Nine parallel cutting wires of an egg slicer are strung across this part, which must keep them taut through years of 70 °C washes; each pulls with about 20 N at rest and an estimated 32 N in the egg. Taking its centre as origin, with x across the wires, the spans run along its underside at x = −20 to 20 in 5 mm steps, round eight pegs on a 39 mm radius: at x = −17.5, −7.5, 2.5 and 12.5 in front and x = −12.5, −2.5, 7.5 and 17.5 behind, with 2 mm rivets for the wire's ends at x = −21.15 behind and 21.15 in front. The pegs have 2.1 mm shanks whose tails spread at 90° from 0.5 mm above the underside and end at 1 mm, four 2.5 mm plastic studs stand on the same radius at 30°, 150°, 210° and 330°, and there is room from 33 to 45.5 mm radius; 100,000 a year are needed.

A constant pull in hot water rules out plastic, which creeps. I use 304 strip, stamped in a progressive die.

The wires try to squash the ring in its own plane, so width counts more than thickness. With all nine spans taken on one diameter, 10 × 1.2 mm gives 0.318 × 9 × 32 × 39 / (1.2 × 10² / 6) = 179 MPa, under the roughly 205 MPa at which 304 yields. At 7 mm wide it would be 364 MPa. The holes lie at mid-width, where bending stress is least.

The peg holes are 2.1 mm with 90° countersinks from 0.5 mm up, so the set tails stay below the top face. The studs pass through radial slots of 3.1 × 2.6 mm, because hot plastic grows more than steel: about 0.12 mm at this radius for a 50 °C rise.

CAD program (OpenSCAD, mm):

```openscad
// Wire ring.

$fn = 96;
RING_FN = 360;
eps = 0.01;

SPANS = 9;
PITCH = 5;
SPAN_X = [for (i = [0 : SPANS - 1]) (i - floor(SPANS / 2)) * PITCH];
WIRE_D = 0.3;
SLICE_RING_W = 10;
SLICE_RING_T = 1.2;
LACE_R = 39;                        // the pegs' circle
TURN_R = PITCH / 2;                 // the wire's radius round them
SINK_Z = 0.5;                       // their tails are upset in 90 degree countersinks that begin at this height
RIVET_D = 2;
RIVET_HOLE = 2.1;
TAIL_R = (RIVET_D + WIRE_D) / 2;
SLICE_STUDS = [30, 150, 210, 330];
SLOT_W = 2.6;                       // radial slots let the plastic grow when hot
SLOT_L = 3.1;

function polar(r, angle) = [r * cos(angle), r * sin(angle)];

// The place on the rings' circle that lies this far to the left of a span which leaves the centre at this angle.
function beside(angle, offset) = polar(LACE_R, angle + asin(offset / LACE_R));

SLICE_TURNS = [
    beside(-90, SPAN_X[0] - TAIL_R),
    for (i = [0 : SPANS - 2])
        i % 2 == 1 ? beside(-90, SPAN_X[i] + TURN_R) : beside(90, -SPAN_X[i] - TURN_R),
    beside(90, -SPAN_X[SPANS - 1] - TAIL_R)
];

function pegs(turns) = [for (i = [1 : len(turns) - 2]) turns[i]];

function rivets(turns) = [turns[0], turns[len(turns) - 1]];

// The diameter of a peg's countersink at this height in the ring
function sink_d(z) = RIVET_HOLE + 2 * (z - SINK_Z);

width = SLICE_RING_W;
t = SLICE_RING_T;
turns = SLICE_TURNS;
slots = SLICE_STUDS;

module slot(length, diameter) {
    hull()
        for (side = [-1, 1])
            translate([side * (length - diameter) / 2, 0])
                circle(d = diameter);
}

module peg_hole() {
    rotate_extrude()
        polygon([
            [0, -eps],
            [RIVET_HOLE / 2, -eps],
            [RIVET_HOLE / 2, SINK_Z],
            [sink_d(t + eps) / 2, t + eps],
            [0, t + eps]
        ]);
}

difference() {
    linear_extrude(height = t)
        difference() {
            circle(r = LACE_R + width / 2, $fn = RING_FN);
            circle(r = LACE_R - width / 2, $fn = RING_FN);

            for (angle = slots)
                translate(polar(LACE_R, angle))
                    rotate(angle)
                        slot(SLOT_L, SLOT_W);

            for (p = rivets(turns))
                translate(p)
                    circle(d = RIVET_HOLE);
        }

    for (p = pegs(turns))
        translate([p[0], p[1], 0])
            peg_hole();
}
```
